Along a welding gantry's beam runs a toothed rack that a pinion pushes on with up to 7.5 kN. This part carries one half of the rack, 4,095 mm long, on the beam's upright 12 mm steel wall, and must hold the rack's side face 19.5 mm off that wall, level with the guide rails' seats. The rack is 26 mm from back to pitch line and 29 mm thick. Its M8 screws lie 14 mm behind the pitch line at 250 mm pitch, sixteen to this half and centred on it, and reach 15 mm past the rack. The pinion's end passes 2.5 mm in front of the rack's seating plane. Yearly need: 40.

A flat bar gives this shape with the least work, so S235 bar is sawn to 4,095 mm and welded along the beam. At 30 mm wide it backs the whole 26 mm of rack, with 3 mm to spare behind it and 1 mm past the pitch line. It stays flat under the pinion, which needs its 2.5 mm of running room.

Welding pulls a long, thin bar out of line. The bar therefore starts at 20 mm and loses 0.5 mm on its seat after welding and stress relief, ground together with the rail seats. That leaves the 19.5 mm asked for, in one plane.

Sixteen M8 threads run right through on the bar's centre line. The screws engage 15 mm, nearly twice their diameter, and stop short of the wall. The sawn ends are deburred.

The part in build123d (millimetres):

```python
"""Beam rack pad."""

import math
from build123d import *

EDGE_BREAK = 0.5
GRIND = 0.5
PAD = 20 - GRIND
CABLE_WAY = 90
RAIL_PITCH = 105
RACK_PITCH = 250
Y_PAD_L = 39 * RAIL_PITCH
Y_RACK_PAD_W = 30
DOWN = (Align.CENTER, Align.CENTER, Align.MAX)
WAYS = {"+X": (1, 0, 0), "-X": (-1, 0, 0), "+Y": (0, 1, 0), "-Y": (0, -1, 0), "+Z": (0, 0, 1), "-Z": (0, 0, -1)}


def row(count, pitch, middle=0):
    return [middle + pitch * (k - (count - 1) / 2) for k in range(count)]


def on(face, points, z=0):
    """Places at these points of a face, z above it."""
    return [face * Pos(x, y, z) for x, y in points]


FLAT = Location()
Y_RACK_HOLES = row(Y_PAD_L // RACK_PITCH, RACK_PITCH)


def holes(places, d, depth):
    """Plain holes and bores, and threads that run through, sunk from these places."""
    with Locations(*places):
        Cylinder(d / 2, depth, align=DOWN, mode=Mode.SUBTRACT)


def plate(width, height, thickness, *patterns, middle=(0, 0), radius=0):
    """A rectangular plate on z = 0 with patterns of through holes, each (diameter, points)."""
    with BuildPart() as part:
        with BuildSketch():
            with Locations(middle):
                if radius:
                    RectangleRounded(width, height, radius)
                else:
                    Rectangle(width, height)
        extrude(amount=thickness)
        for d, points in patterns:
            holes(on(FLAT, points, thickness), d, thickness)
    return part.part


BAR_ENDS = ("+X", "-X")
blank = plate(Y_PAD_L, Y_RACK_PAD_W, PAD, (8, [(x, 0) for x in Y_RACK_HOLES]))
ways = BAR_ENDS
bore = False

free = lambda wire: bore or len(wire.edges()) > 2 or round(wire.length / math.pi, 2) == CABLE_WAY
with BuildPart() as part:
    add(blank)
    faces = [face for way in ways for face in part.faces().group_by(Axis((0, 0, 0), WAYS[way]), tol_digits=3)[-1]]
    wires = [wire for face in faces for wire in (face.outer_wire(), *filter(free, face.inner_wires()))]
    chamfer(list(dict.fromkeys(edge for wire in wires for edge in wire.edges())), EDGE_BREAK)

result = part.part
```
